The elbow of a folding lifting arm turns on a vertical pin held between two equal plates, one above the other, on the end of the inner link. Design that plate. Datum: the pin's axis, with the link along x.

- Link: steel tube, 80 mm wide, 100 mm high, 4 mm wall. Its open end is 210 mm from the pin; the tube may be slotted, and the plates welded in.
- The plates' inner faces are 84 mm apart.
- Pin: 20 mm, a close fit, in line through both plates.
- Load: 0.7 kN m from the outer link. With the elbow bent square it twists the fork about the link's length.
- The outer link swings between the plates and must fold far back on both sides.
- Two in each machine, 240 a year.

Twist is the worst case. With 12 mm plates, 96 mm apart between centres, 0.7 kN m pushes them sideways in opposite directions with 7.3 kN each. At the tube's end, 210 mm from the pin, an 80 mm wide plate then sees 7.3 kN x 210 mm / 12,800 mm³ = 120 MPa, leaving out any help from bracing between the plates. That is a third of S355's yield, and it is why the plate keeps the tube's full 80 mm width there. But the welds to the tube end at these same edges, where fatigue sets the limit and a stronger steel doesn't help. Their ends are ground to a radius. When the elbow folds from one side to the other the twist reverses, so the stress there can swing from 120 MPa pull to 120 MPa push. This swing of 240 MPa must still be checked against the number of lifts, which the brief doesn't give, before the plate is made.

The full width runs 30 mm on past the tube's end. From there the tail narrows to 24 mm over the next 80 mm, with 10 mm corners, so the force passes into the tube wall gradually and not at one cross weld.

Round the pin the end is a 40 mm radius, no wider than the link. The plate is laser-cut. The 20 mm hole is drilled and reamed through both plates after welding, because weld shrinkage would spoil holes finished before.

CAD program (CadQuery, mm):

```python
"""Fork plate. The pin's axis is at x = 1010; x = 0 is the shoulder axis, at the link's other end. It keeps its full width over the tube's end: 120 MPa there at 0.7 kN m, without bracing. The ends of its welds are ground to a radius."""

import cadquery as cq

INNER_L = 1010
INNER_W = 80
INNER_END = 800
FORK_T = 12
FORK_LAP, FORK_TAIL_L, FORK_TAIL_W, FORK_TAIL_R = 30, 110, 24, 10  # each plate lies on the tube's side walls, and tapers into its top or floor
ELBOW_PIN_D = 20


def fork_tail():
    """The corners of a fork plate's root, along the inner link."""
    side, nose, lap, end = INNER_W / 2, FORK_TAIL_W / 2, INNER_END - FORK_LAP, INNER_END - FORK_TAIL_L
    return [(lap, side), (end, nose), (end, -nose), (lap, -side)]


plate = (
    cq.Workplane("XY")
    .moveTo(INNER_L, -INNER_W / 2)
    .threePointArc((INNER_L + INNER_W / 2, 0), (INNER_L, INNER_W / 2))
    .polyline(fork_tail(), includeCurrent=True)
    .close()
    .extrude(FORK_T)
    .edges("|Z")
    .edges("<X")
    .fillet(FORK_TAIL_R)
    .faces(">Z")
    .workplane(origin=(INNER_L, 0, 0))
    .hole(ELBOW_PIN_D)
)

result = plate
```
